- The engine-side half of a small petrol engine's air cleaner. The engine draws 4.9 litres of air a second.
- Datum: the centre of the open mouth, 110 × 200 mm with 14 mm corners; x sideways, y up, z towards the engine.
- Carburettor face at z = 25: a 24 mm throat at (10, 54), M6 studs at (-11.5, 54) and (31.5, 54), and a gasket 1 mm thick when squeezed. A third stud at (-34, -9) has its bare face at z = 25 too. Each stud carries a 9 mm spacer.
- A 12 mm foam sheet lies centred on the mouth, and must be pinched to 8 mm. Dust should meet as much foam as possible.
- The cover is a similar tray, open inside from end to end, with a skirt outside the mouth that is cut away over 23.2 mm at each clip.
- Two spring clips, 18 mm wide, hinge at y = ±108, z = 8.5. Each ends in a curl of 4.8 mm bore with a 3.6 mm mouth, and pulls with about 20 N.
- Oil, petrol vapour, shaking. 50,000 a year.

Polypropylene bears oil and petrol vapour, and moulding gives tray, bars and hinges in one piece. Walls are 2 mm with 3° of draft, and the tray is 24 mm deep.

To use the foam twice, a full-width partition at y = -30 divides the tray. Air enters below it through six 9 mm holes, at 13 m/s on average, passes the foam into the cover, and returns through the upper foam to the throat. Partition and three shorter bars end 4 mm from the mouth plane, which pinches the foam.

Air beside a partition with a 1 mm edge would slip round it through a few millimetres of foam, where two passes take it through 24 mm. So the partition is a hollow rib with 2 mm walls, open towards the engine, whose closed edge is 12 mm wide. The way round is then as long as the foam is thick: 12 mm, or one full pass.

The floor stands 1 mm off the carburettor for the gasket. At the third stud an NBR rubber washer, 9 × 14 mm and 1.25 mm thick, keeps it level; the nut squeezes it to 1 mm. The stud holes are 9.2 mm, for the spacers. The third one opens into the clean side. On a bare moulded seat, dusty air would seep through the 0.1 mm round the spacer and reach the throat without meeting foam; the washer seals that way.

Each clip hinges on a 4.7 mm bar with flats 3.9 mm apart. The open clip's mouth springs over the flats. Swung shut, it can't come off. Two cheeks stop it sliding. At 20 N the bar bends at about 5 MPa.

The part in CadQuery (millimetres):

```python
"""Cleaner housing. Air enters below the partition, and most of it passes the element twice on its way to the throat."""

from math import radians, tan
import cadquery as cq

SLEEVE_D = 9
CARB_AT = (160, 77)
CARB_STUDS = 43
STAY_AT = (116, 14)
CLEANER_AT = (150, 23)
CLEANER_SIZE = (110, 200)
CLEANER_CORNER = 14
CLEANER_WALL = 2
CLEANER_DEEP = 24
ELEMENT_SEAT, BARS, BAR_LEN, PARTITION, PARTITION_EDGE = 8, (-75, -30, 22, 86), 70, -30, 12  # the foam is squeezed by a third; the partition's edge is as wide as the foam is thick
CLIP_W = 18
CLIP_AT, CLIP_BAR, CLIP_FLATS, CLIP_PLAY = (CLEANER_SIZE[1] / 2 + 8, 8.5), 4.7, 3.9, 0.3  # the bar that a clip swings on

CLEANER_STUDS = [(CARB_AT[0] + s * CARB_STUDS / 2, CARB_AT[1]) for s in (-1, 1)] + [STAY_AT]
THROAT, *CLEANER_HOLES = [(x - CLEANER_AT[0], y - CLEANER_AT[1]) for x, y in (CARB_AT, *CLEANER_STUDS)]


def cleaner_form(depth, inset, edge=7, draft=3):
    """What a drawn or moulded wall encloses, inset from its outer face."""
    shrink = inset * tan(radians(45 - draft / 2))
    outline = (
        cq.Sketch()
        .rect(CLEANER_SIZE[0] - 2 * shrink, CLEANER_SIZE[1] - 2 * shrink)
        .vertices()
        .fillet(CLEANER_CORNER - shrink)
    )
    return (
        cq.Workplane("XY", origin=(0, 0, -inset))
        .placeSketch(outline)
        .extrude(depth, taper=draft)
        .faces(">Z")
        .edges()
        .fillet(edge - inset)
    )


def clip_hinges():
    """At each end of the housing, a bar between two cheeks that keep the clip from sliding off. The open clip's curl snaps over the bar's flats."""
    y, z = CLIP_AT
    cheeks = (
        cq.Workplane("XY")
        .rarray(CLIP_W + 2 * CLIP_PLAY + CLEANER_WALL, 1, 2, 1)
        .rect(CLEANER_WALL, 2 * (y + CLIP_BAR))
        .extrude(z + CLIP_BAR, taper=0.6)
    )
    ends = cq.Workplane("YZ").pushPoints([(-y, z), (y, z)])
    half = (CLIP_W + CLEANER_WALL) / 2
    flats = ends.rect(CLIP_FLATS, 2 * CLIP_BAR).extrude(half, both=True)
    bars = (
        cq.Workplane("YZ")
        .pushPoints([(-y, z), (y, z)])
        .circle(CLIP_BAR / 2)
        .extrude(half, both=True)
        .intersect(flats)
    )
    return cheeks.union(bars)


def cross_bar(y, z, length, edge, depth):
    """A bar across the tray, which its draft widens from the edge at z towards the engine."""
    flare = 2 * depth * tan(radians(0.75))
    return (
        cq.Workplane("XY", origin=(0, y, z))
        .rect(length, edge)
        .workplane(offset=depth)
        .rect(length + flare, edge + flare)
        .loft()
    )


def cleaner_half(depth, partition, fittings):
    """A tray with its fittings outside, and cross bars that pinch the element."""
    tray = fittings.union(cleaner_form(depth, 0)).cut(cleaner_form(depth, CLEANER_WALL))
    for y in BARS:
        length, edge = (partition, PARTITION_EDGE) if y == PARTITION else (BAR_LEN, 1)
        bar = cross_bar(y, ELEMENT_SEAT / 2, length, edge, depth)
        tray = tray.union(bar.intersect(cleaner_form(depth, CLEANER_WALL / 2)))
    return tray


# the partition is hollow, and open towards the engine
hollow = cross_bar(
    PARTITION,
    ELEMENT_SEAT / 2 + CLEANER_WALL,
    CLEANER_SIZE[0] - 3 * CLEANER_WALL,
    PARTITION_EDGE - 2 * CLEANER_WALL,
    CLEANER_DEEP,
)

result = (
    cleaner_half(CLEANER_DEEP, CLEANER_SIZE[0], clip_hinges())
    .faces(">Z")
    .workplane(origin=(0, 0, 0))
    .pushPoints([THROAT])
    .hole(2 * 13)
    .pushPoints(CLEANER_HOLES)  # a rubber washer seals the third
    .hole(SLEEVE_D + 0.2)
    .center(0, -48)  # air inlet
    .rarray(12, 1, 6, 1)
    .hole(2 * 4.5)
    .cut(hollow)
)
```
